Seal the lid of a motor controller's housing that sits on a drone arm, in rain and spray. The housing's top face is flat, 140 × 76 mm, with 8 mm corner radii. The lid has the same outline and a rim about 2.2 mm wide at its edge. Four screws pull the lid down onto solid posts inside, which leave exactly 1.4 mm between lid and housing.

Two rows of capacitors sink into troughs in the top face. The troughs open as far as 34.6 mm from the centreline and must stay clear. The lid comes off for repair, so the seal should stay with the housing. The screws have only a plastic base to pull against, so closing force must be small. 8,000 a year.

The posts fix the gap, so the seal only has to be thicker than 1.4 mm and soft. Closed-cell EPDM foam, 2 mm thick, is squeezed by 0.6 / 2 = 30%. That closes the joint with little force on the base, and the closed cells don't soak up water.

The ring follows the housing's outline, 140 × 76 mm with 8 mm corners. It is 3.2 mm wide: wider than the lid's rim, so that a small shift still seals, while its inner edge at 34.8 mm just clears the capacitor troughs.

It is a flat shape of one thickness, so a steel-rule die cuts it from sheet. The sheet has an adhesive back, which keeps the ring on the housing when the lid comes off.

The model, in CadQuery:

```python
"""Lid gasket, drawn as cut, before the lid squeezes it. z runs up from the axis of the arm's tube, so the housing's top face is at z = 26; x and y start at the housing's middle."""

import cadquery as cq

FOAM_T = 2
ESC_LENGTH = 140
ESC_W = 76
ESC_Z = 26


def pad(w):
    """The gasket's rounded outline, moved inward by w and extruded to the foam's thickness."""
    return (
        cq.Workplane("XY", origin=(0, 0, ESC_Z))
        .rect(ESC_LENGTH - 2 * w, ESC_W - 2 * w)
        .extrude(FOAM_T)
        .edges("|Z")
        .fillet(8 - w)
    )


gasket = pad(0).cut(pad(3.2))

result = gasket
```
